The user of a plate imager loads it through an opening that takes in the corner of front and roof. This part closes it, slides 166 mm left by one gloved finger, and keeps room light out. 100 a year.

Datum: the opening's right edge at the sill; x back from the housing's front face, y left, z up (mm).

- Opening: y 0 to 164, back to x 161.5 in the roof. Roof cheeks have their underside at z 74.
- Front wall's inner face x 15. Behind it a track with glide tape, top at z −4.2.
- Shut, it meets a jamb at y −4. The jamb holds a magnet at x 127.5 and a reed switch at x 67.5, both at z 66.5; magnets are 6 x 3.
- Ball carriage: face at x 160.5, looking forward, centre y 150, z 56; M3 threads 16 (y) x 15 (z) apart.
- Open, a notch in the left cheek, z 0 to 24, ends at y 175 and may serve as the stop.

The opening turns a corner, so the door is an L: a front leg 77 high and a roof leg 149 deep, both 5 mm thick. I cast it in polyurethane in a silicone mould, which also gives the rounded edge, the tab and the hanger in one pour.

It is 183 wide and overlaps the opening by 4 mm at the right and 15 at the left, so light has no straight way in. The left needs more because the notch runs 11 mm past the opening: an overlap of 8 would leave a slit 3 mm wide and 24 high that lets room light in, while 15 laps the notch's end by 4 mm. The roof leg runs 1 mm under the cheeks.

At the rear left a hanger 44 long and 5 thick comes down to the carriage and takes its four screws. The front leg's foot is drawn 0.2 mm above the tape but rests on it: the door's own weight would bend the roof leg by some 0.3 mm at the front even if it were held over its full width, and the hanger holds only 44 mm of it. The tape carries less than 2 N and drags by less than half a newton, which one finger easily moves.

A rib under the roof leg holds two magnets in its right end, one for the catch and one for the reed switch. The tab is 8 wide and 22 high, and lands on the notch's end after 166 mm. Two rows of dimples, 1.8 deep, leave 3.2 mm of wall.

The part in CadQuery (millimetres):

```python
"""Door. An L with a flat, dimpled face; its origin is the right end of its upper front edge."""

import cadquery as cq

BAY_Y = -59
DOOR_T, DOOR_X, DOOR_Z, SILL_Z, OPENING, WELL_X = 5, -151, 325, 252, 164, -6
DOOR_GAP = 1
DOOR_LAP = 4
DOOR_TAIL = 15  # laps the end of the cheek's notch by 4
OPENING_Y = (BAY_Y - OPENING / 2, BAY_Y + OPENING / 2)
DOOR_Y = (OPENING_Y[0] - DOOR_LAP, OPENING_Y[1] + DOOR_TAIL)
TAB_X, TAB_Y, TAB_Z, TAB_W, TAB_H = -171, OPENING_Y[0] + DOOR_GAP, SILL_Z + DOOR_GAP, 8, 22
DIMPLE_Y, DIMPLE_PITCH, DIMPLES, DIMPLE_ROWS, DIMPLE_R, DIMPLE_DEEP = -121.5, 15, 10, (258, 269), 7, 1.8
RIB_W = 7
RIB_H = 13
CATCH_X = -40
REED_X = -100
CATCH_Z = DOOR_Z - 6.5
BEAM_X = 3
HANGER_L = 44
GUIDE_Y, GUIDE_Z = 9, 308  # the carriage's centre with the door shut
MAGNET_D = 6
MAGNET_H = 3
GLUE_PLAY = 0.2
CARRIAGE_H = 10
CARRIAGE_HOLES = [(x, y) for x in (-8, 8) for y in (-7.5, 7.5)]
CLEAR = {3: 3.4, 4: 4.5, 5: 5.5, 6: 6.6}


def span(x, y, z):
    """A box between pairs of limits."""
    return cq.Workplane().box(x[1] - x[0], y[1] - y[0], z[1] - z[0], centered=False).translate((x[0], y[0], z[0]))


width, deep, high, hanger = DOOR_Y[1] - DOOR_Y[0], WELL_X + DOOR_LAP - DOOR_X, DOOR_Z - SILL_Z + DOOR_LAP, BEAM_X - CARRIAGE_H - DOOR_X

door = (
    cq.Workplane("XZ")
    .polyline([(0, 0), (0, -high), (DOOR_T, -high), (DOOR_T, -DOOR_T), (deep, -DOOR_T), (deep, 0)])
    .close()
    .extrude(-width)
    .edges("|Y and <X and >Z")
    .fillet(2)
)

ball = cq.Workplane().sphere(DIMPLE_R).rotate((0, 0, 0), (0, 0, 1), 180).val()
dimples = (
    cq.Workplane()
    .pushPoints([(DIMPLE_DEEP - DIMPLE_R, DIMPLE_Y - DOOR_Y[0] + k * DIMPLE_PITCH, z - DOOR_Z) for z in DIMPLE_ROWS for k in range(DIMPLES + 1)])
    .eachpoint(lambda place: ball.moved(place))
)
door = door.cut(dimples)

tab_y, tab_z = TAB_Y - DOOR_Y[0], TAB_Z - DOOR_Z
tab = span((TAB_X - DOOR_X, 0), (tab_y, tab_y + TAB_W), (tab_z, tab_z + TAB_H)).edges("|Y and <X").fillet(4)
door = door.union(tab)

# A rib with the magnets for catch and switch, and the hanger that is screwed to the carriage
door = door.union(span((DOOR_T, hanger), (0, RIB_W), (-RIB_H, -DOOR_T)))
guide_y = GUIDE_Y - DOOR_Y[0]
door = door.union(span((hanger - DOOR_T, hanger), (guide_y - HANGER_L / 2, guide_y + HANGER_L / 2), (2 * (GUIDE_Z - DOOR_Z) + DOOR_T, -DOOR_T)))
magnets = (
    cq.Workplane("XZ")
    .pushPoints([(x - DOOR_X, CATCH_Z - DOOR_Z) for x in (CATCH_X, REED_X)])
    .circle((MAGNET_D + GLUE_PLAY) / 2)
    .extrude(-MAGNET_H)
)
screws = (
    cq.Workplane("YZ", origin=(hanger, 0, 0))
    .pushPoints([(guide_y + y, GUIDE_Z - DOOR_Z + z) for y, z in CARRIAGE_HOLES])
    .circle(CLEAR[3] / 2)
    .extrude(-DOOR_T)
)
door = door.cut(magnets).cut(screws)

result = door
```
